- When a disinfectant pool runs low, this lever lets a sinking float push a feed valve open. One for each of 500 machines a year.
- Datum: the pivot's axis; y toward the float, z up. The pivot is a 3 mm pin between brackets 27 mm apart.
- A steel plate lies at z -15.7, under the lever's whole length.
- The shut valve's stem, 4 mm across, ends at y -16, z 13.7. It needs 1.1 N to open and should lift about 1.5 mm.
- An M4 flat screw, head 3.5 mm high, pushes the stem. Two 0.8 mm washers under it are normal, none to four possible. With the float up, 1.8 mm of gap must remain.
- Float: 100 x 46 x 24 mm, 42 g, held by an M4 screw from below.
- The swing should end at level and at 10° down.

The float's weight is small: 42 g, or 0.41 N. With the stem 16 mm behind the pivot I place the float 80 mm in front, and the ratio of 5 makes 2 N at the stem, against the 1.1 N that the valve needs.

The lever is one blank of 1.5 mm stainless 316, as the disinfectant attacks plain steel, laser cut and bent. Two ears take the pin; they are 26 mm apart over their outsides, so 0.5 mm of play remains at each bracket. The top lies at 6.8 mm. Two washers and the screw's head bring that to 11.9 mm, which leaves the 1.8 mm gap.

Both stops are bent from the same strip. The tail, at y -32, reaches down 15.7 mm and stands on the plate when the lever is level. The nose ends at y 90, about level with the pivot, and lands after 10°, as 90 × sin 10° = 15.6 mm. The screw then lifts the stem by 1.5 mm.

The part in OpenSCAD (millimetres):

```openscad
// Float lever.

$fn = 96;

THIN = 1.5;
CLEAR_4 = 4.5;
HOUSING_H = 138;
BASIN_Z = 69;
PLATE_T = 4;
PLATE_TOP = BASIN_Z + PLATE_T;
PLINTH_H = 7;
VALVE_BOSS_T = 6;
GASKET_SQUEEZED = 1.6;
VALVE_Z = HOUSING_H - PLINTH_H - VALVE_BOSS_T - GASKET_SQUEEZED;
STEM_END = -21;
TAPPET_ARM = 16;
TAPPET_GAP = 1.8;  // the gap with the float up; a full tank's floor sags 1.2 at most
TAPPET_HEAD = 3.5;
SHIM_T = 0.8;
SHIMS = 2;  // none to four washers under the tappet's head set the gap for each tank
LEVER_W = 26;
LEVER_TOP = 6.8;
LEVER_TAIL = -32;
LEVER_NOSE = 90;
FLOAT_ARM = 80;
FLOAT_DROP = 10;
TAPPET_TOP = LEVER_TOP + SHIMS * SHIM_T + TAPPET_HEAD;
PIVOT_Z = VALVE_Z + STEM_END - TAPPET_GAP - TAPPET_TOP;
PIN_D = 3;

floor_z = PLATE_TOP - PIVOT_Z;
nose = (floor_z + LEVER_NOSE * sin(FLOAT_DROP)) / cos(FLOAT_DROP);
eps = 0.01;

// A block from start to reach, with its upper outer corner rounded.
module rounded(start, reach, end, top, r) {
    hull() {
        translate([start, end]) square([reach - start, 1]);
        translate([start, top - 1]) square(1);
        translate([reach - r, top - r]) circle(r);
    }
}

// The section of a bent sheet: flat from the pivot out to reach, then down to end.
module strip(reach, end) {
    difference() {
        rounded(-1, reach, end, LEVER_TOP, 2 * THIN);
        rounded(-2, reach - THIN, end - 1, LEVER_TOP - THIN, THIN);
    }
}

difference() {
    union() {
        // tail and nose meet the disc plate at the two ends of the swing
        rotate([90, 0, 90])
            linear_extrude(height = LEVER_W - 4 * THIN - 2, center = true) {
                mirror([1, 0]) strip(THIN / 2 - LEVER_TAIL, floor_z);
                strip(LEVER_NOSE, nose);
            }

        // ears for the pivot pin
        rotate([90, 0, 0])
            linear_extrude(height = 14, center = true)
                for (side = [0, 1])
                    mirror([side, 0]) strip(LEVER_W / 2, -5);
    }

    // pivot pin
    rotate([0, 90, 0])
        cylinder(h = 2 * LEVER_W, r = PIN_D / 2 + 0.15, center = true);

    // tappet and float screws
    for (y = [-TAPPET_ARM, FLOAT_ARM])
        translate([0, y, 0]) cylinder(h = LEVER_TOP + eps, d = CLEAR_4);
}
```
